In a fuel cell stack a live copper collector, up to 68 V, lies next to a metal end plate. Design what keeps them apart. Datum: centre of the cells, y toward the air inlet.

- Cells and collector cover 180 x 90 mm; the collector is 1 mm thick.
- The collector's terminal tab, 20 mm wide, leaves toward -y, at x = 42 at the upper end of the stack and at x = -42 at the lower one. The end plate's edge is at y = -67.
- Gas passes at the upper end only, at (-78, -25) and (78, 25), each sealed between cells and end plate by a rubber ring of 10 mm bore and 4 mm cord. The ring needs 20 to 30 per cent squeeze and support round its outside.
- Locating pins of 6 mm, in insulating PEEK, pass at (±78, 0).
- Clamping force 4 kN, steady for years, near 75 °C in damp air.
- The same piece serves both ends of a stack. 240 a year.

The seal ring sets the thickness. With 1 mm of copper and a 2 mm sheet, a 4 mm cord is squeezed to 3 mm, a quarter. Two millimetres of plastic is also ample for 68 V.

I take acetal sheet. It absorbs little water, and its edge doesn't char under the laser, so no conducting soot is left. The clamping pressure is only 4,000 N / 16,200 mm² = 0.25 MPa, so creep should stay small.

The outline follows the cells. A tab 28 mm wide runs out under the terminal, 4 mm wider on each side. It ends at y = -73, 6 mm past the end plate's edge, so the copper can't touch that edge. All corners have 3 mm radii.

The gas holes are 18.2 mm, just over the ring's 18 mm outside, and so hold it against the gas. The pins have 6.4 mm holes. For the lower end the sheet is turned over about the y axis: its tab comes to x = -42, and the pin holes still meet their pins. The gas holes land at (78, -25) and (-78, 25), where no gas passes, and stay empty.

CAD program (build123d, mm):

```python
"""Insulator."""

from functools import cache
from build123d import *

CLEAR = {3: 3.4, 4: 4.5, 5: 5.5, 6: 6.6}  # clearance holes, ISO 273
ROUGH_PLAY = 0.4
PORTS = [(-78, -25), (78, 25)]
PORT_SEAL_HOLE = 18.2
CELL = (180, 90)
INSULATOR_T = 2
STACK_PINS = [(-78, 0), (78, 0)]
STACK_PIN_D = 6
COLLECTOR_TAB, INSULATOR_TAB, COLLECTOR_TAB_X = (20, 48), (28, 28), 42
COLLECTOR_LEAD = (COLLECTOR_TAB_X, -CELL[1] / 2 - COLLECTOR_TAB[1] + COLLECTOR_TAB[0] / 2)


def stack_sheet(tab, thickness, terminal):
    """A sheet of the cells' size, with a tab toward -y; z = 0 is its face toward the cells."""
    with BuildPart() as sheet:
        with BuildSketch() as outline:
            Rectangle(*CELL)
            with Locations((COLLECTOR_TAB_X, -CELL[1] / 2)):
                Rectangle(*tab, align=(Align.CENTER, Align.MAX))
            fillet(outline.vertices(), 3)
        extrude(amount=thickness)
        with Locations(*PORTS):
            Hole(PORT_SEAL_HOLE / 2)
        with Locations(*STACK_PINS):
            Hole((STACK_PIN_D + ROUGH_PLAY) / 2)
        if terminal:
            with Locations(COLLECTOR_LEAD):
                Hole(CLEAR[6] / 2)
    return sheet.part


@cache
def make_insulator():
    return stack_sheet(INSULATOR_TAB, INSULATOR_T, terminal=False)


result = make_insulator()
```
